Where each leg of a 45 kg drone meets its skid, a fitting must join two 20 mm aluminium tubes with 1.5 mm walls at a right angle. The skid runs through, with its axis 16 mm above the ground on foam pads, the nearest of which starts 16 mm from the leg's axis; the leg leans 20° inward, across the skid. Measured along the leg from the skid's axis, it ends at 12 mm and has a cross hole for an M3 bolt at 26 mm, square to the skid. A hard landing sends about 1 kN down the leg, in mud and spray, and 600 fittings are needed a year.

Landing force should go straight from leg to skid, so the leg stands on a floor in the fitting, 1.8 mm above the skid's bore. Its end ring of 87 mm² presses on that floor with about 11 MPa, which PA12 bears.

Two crossing bores would need a mould with moving cores, too much for 600 pieces, so the tee is printed in nylon powder. Both bores are 20.4 mm, which leaves room for adhesive, and have chamfered mouths. Walls are 2.3 mm round the leg and 2.6 mm round the skid.

The sleeve on the skid is 29 mm long and stops 1.5 mm short of the foam pad. Its underside is 3.2 mm off the ground: in a hard landing the pads squash, and the tee itself then takes the load instead of the skid bending. The leg's sleeve rises to 36 mm, with flat-ended bosses on both sides for the bolt's head and nut.

The model, in FreeCAD:

```python
"""Skid tee; the origin lies on the skid's axis, y runs along the skid and z up along the leg, which leans 20 degrees from upright."""

import FreeCAD as App
import Part
from FreeCAD import Vector

CLEAR = {3: 3.4, 4: 4.5, 5: 5.5, 6: 6.6}
LEAD_IN = 0.5                                  # on bores
LEG_D = 20
LEG_FOOT = 12
FITTING_D = 25
BOND = 0.4
TEE_L = 36
TEE_BOLT = 26
BOLT_PADS = FITTING_D + 0.4
X, Y, Z = Vector(1, 0, 0), Vector(0, 1, 0), Vector(0, 0, 1)


def rod(at, along, d, length):
    return Part.makeCylinder(d / 2, length, Vector(*at), along)


def lead_in(at, along, d):
    """A chamfer at the mouth of a bore."""
    return Part.makeCone(d / 2 + LEAD_IN, d / 2 - LEAD_IN, 2 * LEAD_IN, Vector(*at), along)


bolt_start = (-BOLT_PADS / 2, 0, TEE_BOLT)

tee = rod((0, -FITTING_D / 2 - 2, 0), Y, FITTING_D + 0.6, FITTING_D + 4)
tee = tee.fuse(rod((0, 0, 0), Z, FITTING_D, TEE_L))
tee = tee.fuse(rod(bolt_start, X, 8, BOLT_PADS)).removeSplitter()
tee = tee.cut(rod(bolt_start, X, CLEAR[3], BOLT_PADS))
tee = tee.cut(rod((0, -FITTING_D, 0), Y, LEG_D + BOND, 2 * FITTING_D))
tee = tee.cut(rod((0, 0, LEG_FOOT), Z, LEG_D + BOND, TEE_L))
for mouth, along in (((0, 0, TEE_L), -Z), ((0, -FITTING_D / 2 - 2, 0), Y), ((0, FITTING_D / 2 + 2, 0), -Y)):
    tee = tee.cut(lead_in(mouth, along, LEG_D + BOND))

result = tee.removeSplitter()
Part.show(result)
```
